A rotating lathe centre needs a front closure that holds its bearings in and keeps coolant out. Distances count from the front face of the housing's head, which is Ø38.8 at that edge and has an M36 × 0.75 thread, 4.3 mm deep. Two outer rings are to be clamped, one behind the other, against a shoulder in the housing. The front one lies 4.5 mm inside, Ø35 outside and about Ø29 inside, give or take the width tolerance of both; the clamping force is about 3.5 kN at 20 N m. The closure also carries a pressed lip seal, Ø30 × 7, fitted from behind. A Ø20 shaft turns through it, with a Ø31 flange, 2.5 mm thick, whose rear face is 5 mm ahead of the head. Chips must not get behind that flange. Yearly need: 5,000.

Thread, clamping face and seal bore must be square to one another, so they are cut in one holding from C45 bar. Blackening finishes it.

The spigot reaches 4.5 mm into the head and its end face touches only the outer ring, between Ø30.7 and Ø34.4. The rim stops 0.3 mm short of the head, so the rings are clamped solid even when they are slightly narrow. Coolant could creep in through that gap and the thread, so the thread is sealed with low-strength threadlocker. About four turns of thread engage.

From behind, the seal goes through a 20° lead-in and stops against a 1 mm web with a Ø23 bore, well clear of the shaft. In front of the web, a Ø31.8 recess, 2 mm deep, takes in the rear 1.5 mm of the flange. The gap is 0.4 mm around it and 0.5 mm behind.

The outside is a plain crown of 20 mm radius that ends flush with the head's edge. It has no spanner holes, so tightening needs a collet bored to match.

The part in FreeCAD (millimetres):

```python
"""Cap."""

import math
import FreeCAD as App
import Part
from FreeCAD import Vector

HEAD_D = 40
FRONT_CHAMFER, FRONT_ANGLE = 1, 30
NOSE_L = 33.5
FLANGE_D = 31
FLANGE_PROUD = 1
FLANGE_T = 2.5
CAP_L, CAP_FRONT_D, CAP_CHAMFER, CAP_CROWN_R = 6.2, 36.5, 0.5, 20
SLINGER_GAP = 0.4
CAP_GAP = 0.3  # left open, so that the cap clamps both outer rings solid against the body's shoulder
CAP_WEB, CAP_BORE = 1, 23
CAP_THREAD = 36
SPIGOT_L = 4.5
RELIEF_W = 1.2
CAP_RELIEF_D = 34.9
LEAD_L, LEAD_ANGLE = 1, 20  # lead-in for the seal
SEAL_OD = 30
ROOM = 0.5  # between what turns or floats and what stands
CAP_Z = -CAP_L - CAP_GAP
CAP_THREAD_Z = RELIEF_W - CAP_GAP
APEX_Z = CAP_Z - FLANGE_PROUD - NOSE_L
FLANGE_Z = APEX_Z + NOSE_L
RECESS_Z = FLANGE_Z + FLANGE_T + ROOM
SEAL_Z = RECESS_Z + CAP_WEB


def tan(degrees):
    return math.tan(math.radians(degrees))


CAP_D = HEAD_D - 2 * FRONT_CHAMFER * tan(FRONT_ANGLE)  # meets the head's chamfer
RECESS_D = FLANGE_D + 2 * SLINGER_GAP
LEAD = LEAD_L * tan(LEAD_ANGLE)
THREAD_CHAMFER = (CAP_THREAD - CAP_RELIEF_D) / 2

flank = Vector(CAP_FRONT_D / 2, 0, CAP_Z + CAP_CHAMFER)
back = Vector(CAP_D / 2, 0, -CAP_GAP)
outline = Part.makePolygon([
    back,
    Vector(CAP_RELIEF_D / 2, 0, -CAP_GAP),
    Vector(CAP_RELIEF_D / 2, 0, CAP_THREAD_Z),
    Vector(CAP_THREAD / 2, 0, CAP_THREAD_Z),
    Vector(CAP_THREAD / 2, 0, SPIGOT_L - THREAD_CHAMFER),
    Vector(CAP_THREAD / 2 - THREAD_CHAMFER, 0, SPIGOT_L),
    Vector(SEAL_OD / 2 + LEAD, 0, SPIGOT_L),
    Vector(SEAL_OD / 2, 0, SPIGOT_L - LEAD_L),
    Vector(SEAL_OD / 2, 0, SEAL_Z),
    Vector(CAP_BORE / 2, 0, SEAL_Z),
    Vector(CAP_BORE / 2, 0, RECESS_Z),
    Vector(RECESS_D / 2, 0, RECESS_Z),
    Vector(RECESS_D / 2, 0, CAP_Z),
    Vector(CAP_FRONT_D / 2 - CAP_CHAMFER, 0, CAP_Z),
    flank,
])

# the crown bulges outwards between flank and back
chord = back - flank
sagitta = CAP_CROWN_R - math.sqrt(CAP_CROWN_R**2 - (chord.Length / 2) ** 2)
outwards = Vector(chord.z, 0, -chord.x).normalize()
crown = Part.Arc(flank, (flank + back) * 0.5 + outwards * sagitta, back).toShape()

profile = Part.Face(Part.Wire(outline.Edges + [crown]))
cap = profile.revolve(Vector(0, 0, 0), Vector(0, 0, 1), 360)

result = cap
Part.show(result)
```
